A robot's upper arm wears a light housing on its outer face. This piece closes the underside and the end at the shoulder; a lid closes its outer side and top.

Measure x along the arm from the shoulder axis, y toward the underside, z outward from the arm's face.
- At x = 132 it meets the end wall of the next housing, which spans y from -18 to 42.
- The lid's inner face is at z = 57, its top at y = -18.
- A support bar, 10 mm wide, ends at x = 76, y = 34, with an M3 thread at z = 11.
- Near the shoulder a fixed hood reaches in between the arm and this piece, up to z = 4.4.
- The arm swings at 60°/s, and a small motor lifts its weight.
- Visitors touch it; no load beyond that.
- 20 a year.

Weight counts here, because the shoulder motor lifts every gram. The cover is 1 mm aluminium 5052-H32, a grade that folds well, and weighs about 24 g. The same sheet in steel would weigh nearly three times as much.

One strip, 51 mm wide, is laser-cut and folded twice. It starts at the lid's top line, goes round the shoulder in two sloping faces and runs straight along the underside to x = 132. Its bends stay within 40 mm of the shoulder axis, so the end sweeps little room as the arm turns.

The inner edge stands at z = 6, which leaves 1.6 mm to the fixed hood. The straight face lies on the end of the support bar, with one 3.4 mm hole for its screw. The lid and the next housing are welded on, and the seams are dressed before painting, so a hand meets no open joint. The free inner edge is broken by 0.3 mm at the same time, because fingers reach it too.

The model, in FreeCAD:

```python
"""Shoulder cover.

x and y are the brief's; z = 0 is the cover's inner edge, 6 mm outward from the arm's face.
COVER_IN, SHOULDER_COVER_OUT and BEARER_SCREW count from the robot's middle, where the arm's face is at 227.
"""

import math

import FreeCAD as App
import Part
from FreeCAD import Vector

BACK = Vector(0, 1, 0)
UP = Vector(0, 0, 1)
CLEAR = {3: 3.4, 4: 4.5, 5: 5.5, 6: 6.6, 8: 9}


COVER_T, COVER_IN, COVER_TOP = 1, 233, -18
SHOULDER_COVER, SHOULDER_COVER_OUT = [(-4, COVER_TOP), (-12, -2), (19, 35), (132, 35)], 285
BEARER_SCREW = 238
SHORT_BEARERS = (76,)


def drill(piece, point, way, d, depth):
    """A hole from point into the piece, whose face looks along way."""
    return piece.cut(Part.makeCylinder(d / 2, depth, point, way * -1))


def outline(points, radii):
    """A polygon whose corners are rounded by one radius each."""
    corners = []
    for i, (p, r) in enumerate(zip(points, radii)):
        if not r:
            corners.append((p,))
            continue
        a = (points[i - 1] - p).normalize()
        b = (points[(i + 1) % len(points)] - p).normalize()
        half = a.getAngle(b) / 2
        reach = r / math.tan(half)
        middle = p + (a + b).normalize() * (r / math.sin(half) - r)
        corners.append((p + a * reach, middle, p + b * reach))

    edges = []
    for corner, following in zip(corners, corners[1:] + corners[:1]):
        if len(corner) == 3:
            edges.append(Part.Arc(*corner).toShape())
        edges.append(Part.LineSegment(corner[-1], following[0]).toShape())
    return Part.Face(Part.Wire(edges))


def folded(line, t):
    """The section of bent sheet: its face follows line, the metal lies to the left, and inside radii are t."""
    points = [Vector(x, y, 0) for x, y in line]
    lefts = [UP.cross((b - a).normalize()) for a, b in zip(points, points[1:])]
    pairs = list(zip([lefts[0], *lefts], [*lefts, lefts[-1]]))
    inner = [p + (a + b) * (t / (1 + a.dot(b))) for p, (a, b) in zip(points, pairs)]
    radii = [0, *(2 * t if a.cross(b).z > 0 else t for a, b in pairs[1:-1]), 0]
    return outline(points + inner[::-1], radii + [3 * t - r if r else 0 for r in radii[::-1]])


line = SHOULDER_COVER
width = SHOULDER_COVER_OUT - COVER_IN
screws = SHORT_BEARERS

wall = folded(line[::-1], COVER_T).extrude(UP * (width - COVER_T))
for x in screws:
    wall = drill(wall, Vector(x, max(y for _, y in line), BEARER_SCREW - COVER_IN), BACK, CLEAR[3], COVER_T)

result = wall
Part.show(result)
```
